- Tilting joint at the end of a hand-moved display arm; it holds the stud that carries the display.
- Datum: the tilt pivot, an M4 bolt.
- Two steel plates, 11.6 mm apart, pinch this part between friction washers 14 mm across and 0.8 mm thick, one glued to each side. On the thumb screw's side the plates reach at most 17 mm from the pivot, measured along the stud.
- Between the same plates ends a bar of the arm. With the joint folded right back, that end lies 7.7 mm from the stud's axis, on the side away from the thumb screw.
- The stud is 7 mm thick and points straight away from the pivot. Its ball's centre must lie 67 mm from the pivot. The stud ends 45 mm from the ball and has a groove, 5 mm wide and 5.8 mm across, centred 31 mm from it.
- The stud must turn, be locked by hand with an M4 thumb screw whose knob is 28 mm across, and come out.
- Load: a head of 0.7 kg, 90 mm from the pivot.
- Number a year: one.

The plates and washers leave 10 mm, so flat aluminium bar of that thickness fits without milling. It is sawn to 51 mm and drilled. The moment is only 0.7 × 9.81 × 0.09 = 0.6 N m.

A 7.1 mm bore enters from the end, 22 mm deep. Its floor lies 22 mm from the pivot, which puts the ball at 67 mm when the stud bottoms. The bore leaves 1.45 mm of wall on each flat side, enough for this load.

The thumb screw enters from the edge, 36 mm from the pivot, where it meets the stud's groove. Backed off a little, it lets the stud turn but not leave. Its knob stays clear of the plates there.

The bar is 18 mm high but set off centre: 10.5 mm on the screw's side and 7.5 on the other. This gives the M4 thread about 7 mm of length, and the lower side still passes the end of the arm's bar by 0.2 mm.

The part in build123d (millimetres):

```python
"""Tilt socket. Along x from its pivot; it is thicker on the side of the thumb screw's thread."""

from build123d import *

LINK_BAR = 10
PIVOT_HOLE = 4.1
TILT_H, TILT_SIDE, TILT_TAIL, TILT_L, TILT_BORE, TILT_DEPTH, TILT_SCREW = 18, 10.5, 7, 44, 7.1, 22, 36
UP = (Align.CENTER, Align.CENTER, Align.MIN)


def across(place, side, y):
    """On the y axis of a place, y out to that side, with z pointing outward."""
    return place * Pos(0, side * y, 0) * Rot(-90 * side, 0, 0)


with BuildPart() as socket:
    with Locations((-TILT_TAIL, -TILT_SIDE, 0)):
        Box(TILT_TAIL + TILT_L, TILT_H, LINK_BAR, align=(Align.MIN, Align.MIN, Align.CENTER))
    Hole(PIVOT_HOLE / 2)
    with Locations(Pos(TILT_L, 0, 0) * Rot(0, 90, 0)):
        Hole(TILT_BORE / 2, TILT_DEPTH)
    with Locations(across(Pos(TILT_SCREW, 0, 0), -1, 0)):
        Cylinder(4 / 2, TILT_H, align=UP, mode=Mode.SUBTRACT)

result = socket.part
```
